We need the shaft on which a belt tensioner's arm swings, and which also shifts the whole unit by at least 8 mm when turned about its M8 bolt. Heights are from the engine's face. It clamps the floor of a bracket's dish, 1.5 mm thick and flat for 25.7 mm across before the wall rises at 45 degrees to 6 mm, with a 20.15 mm hole countersunk 0.95 mm at the engine side, in which it must turn and stay captive before tightening. A bush of 22 mm bore runs on it from 20 to 40 mm. A nylon ring, 22.6 to 32.4 mm across, rubs at 9.5 mm with 50 N. A spring coil, 34.9 mm inside at its tightest, needs a guide at 8.2 mm. A 4 mm plate sits from 42 to 46 mm and turns the shaft; its opening is 12.5 mm across flats with 21.9 mm round ends, countersunk 0.4 mm. The bolt pulls 16 kN. Oil mist, -40 to 120 C, 300,000 a year.

Both ends must be spread after fitting, so the steel is soft C10C, cold headed, then drilled, flatted, ground on the journal and flange faces, and blackened.

The 8.5 mm bolt bore lies 4.5 mm off centre, which gives 9 mm of shift. It runs along the flats' direction and leaves 2.2 mm of wall in the 21.95 mm journal and 2.0 mm beside each flat. The section between the flats is 203 mm², so 16 kN puts 79 MPa in it on average. But the bolt pulls 5.8 mm from the section's centroid, and with a second moment of 7620 mm⁴ the bending adds 148 MPa at the thin wall, 227 MPa in all. Cold-drawn C10C yields at about 250 MPa, so it holds with little to spare, and the headed blank must not be annealed.

The flange is 33.8 mm across. That covers the nylon ring and leaves about 0.5 mm a side inside the tightest coil, and its plain rim guides the wire. Below the rim it narrows at 45 degrees to a 25.6 mm foot. The spigot ends 0.6 mm over the engine, so the clamp force goes through the bracket, and it is flared to 20.6 mm behind the hole.

At the front the flats are 12.55 mm apart, 0.05 mm tight in the plate, and the round ends are spread into its countersink. The soft flange's wear needs a test.

The part in FreeCAD (millimetres):

```python
"""Pivot shaft."""

import math

import FreeCAD as App
import Part
from FreeCAD import Vector

SHEET = 1.5  # of the bracket
JOURNAL_D, JOURNAL_PLAY = 22, 0.05
JOURNAL_R = (JOURNAL_D - JOURNAL_PLAY) / 2
SHAFT_H, SHOULDER_Z = 46, 42
FLANGE_D, FLANGE_FOOT_D, FLANGE_Z = 33.8, 25.6, (SHEET, 9.5)  # the torsion spring's standing first turn bears on its rim
FLANGE_ROUND, ROOT_R = 0.5, 0.25
SPIGOT_D, SPIGOT_Z, FLARE = 20, 0.6, 0.3  # ends short of the engine even where the dish thins to 1.2, and is flared loosely behind it
FLATS = 12.5
BOLT_D, SETTING_OFFSET = 8.5, 4.5  # clearance for an M8 bolt
PRESS = 0.05  # interference of the flats
STAKE = 0.4  # the shaft's round ends are spread flush into the adjuster's countersink
EDGE = 0.3


def rounded_face(corners, radii):
    """Face in the XZ plane through the corners, rounded where radii has one. The first corner stays sharp."""
    points = [Vector(x, 0, z) for x, z in corners]
    points.append(points[0])
    edges = []
    start = points[0]
    for i in range(1, len(corners)):
        corner = points[i]
        radius = radii.get(corners[i])
        if radius is None:
            edges.append(Part.LineSegment(start, corner).toShape())
            start = corner
            continue
        back = (points[i - 1] - corner).normalize()
        ahead = (points[i + 1] - corner).normalize()
        half = back.getAngle(ahead) / 2
        enter = corner + back * (radius / math.tan(half))
        leave = corner + ahead * (radius / math.tan(half))
        middle = corner + (back + ahead).normalize() * (radius / math.sin(half) - radius)
        edges.append(Part.LineSegment(start, enter).toShape())
        edges.append(Part.Arc(enter, middle, leave).toShape())
        start = leave
    edges.append(Part.LineSegment(start, points[-1]).toShape())
    return Part.Face(Part.Wire(edges))


def shaft_section(staked, stock=0):
    """Half of the shaft's section, with stock on its journal and flange. Staking spreads the ridge on each end to a flare."""
    r, spigot, foot, rim = JOURNAL_R + stock, SPIGOT_D / 2, FLANGE_FOOT_D / 2, FLANGE_D / 2
    low, high = FLANGE_Z[0] - stock, FLANGE_Z[1] + stock
    if staked:
        rear = [(spigot + FLARE, SPIGOT_Z), (spigot, SPIGOT_Z + FLARE)]
        front = [(r, SHAFT_H - STAKE), (r + STAKE, SHAFT_H)]
    else:
        rear = [(spigot - 1.5 * FLARE, SPIGOT_Z), (spigot - FLARE / 2, SPIGOT_Z - FLARE * 0.7), (spigot, SPIGOT_Z)]
        front = [(r, SHAFT_H - stock), (JOURNAL_R - STAKE / 2, SHAFT_H + STAKE / 2), (JOURNAL_R - 2 * STAKE, SHAFT_H)]
    flange = [(spigot, low), (foot - stock, low), (rim, FLANGE_Z[0] + rim - foot), (rim, high), (r, high)]
    rim_round = FLANGE_ROUND + 2 * stock
    radii = {flange[2]: rim_round, flange[3]: rim_round, flange[4]: ROOT_R}
    return rounded_face([(0, SPIGOT_Z), *rear, *flange, *front, (0, SHAFT_H)], radii)


staked = True

shaft = shaft_section(staked).revolve(Vector(0, 0, 0), Vector(0, 0, 1), 360)

# the flats, with a lead-in for the adjuster
flat, top = (FLATS + PRESS) / 2, SHAFT_H + EDGE
outline = [(flat, SHOULDER_Z), (JOURNAL_D, SHOULDER_Z), (JOURNAL_D, top), (flat - 2 * EDGE, top), (flat, SHAFT_H - EDGE)]
profile = Part.makePolygon([Vector(-JOURNAL_D, y, z) for y, z in outline + outline[:1]])
flats = Part.Face(profile).extrude(Vector(2 * JOURNAL_D, 0, 0))
shaft = shaft.cut(flats).cut(flats.mirror(Vector(0, 0, 0), Vector(0, 1, 0)))

bolt_hole = Part.makeCylinder(BOLT_D / 2, SHAFT_H, Vector(-SETTING_OFFSET, 0, 0))
countersink = Part.makeCone(BOLT_D / 2, BOLT_D / 2 + EDGE, EDGE, Vector(-SETTING_OFFSET, 0, SHAFT_H - EDGE))
shaft = shaft.cut(bolt_hole).cut(countersink)

result = shaft
Part.show(result)
```
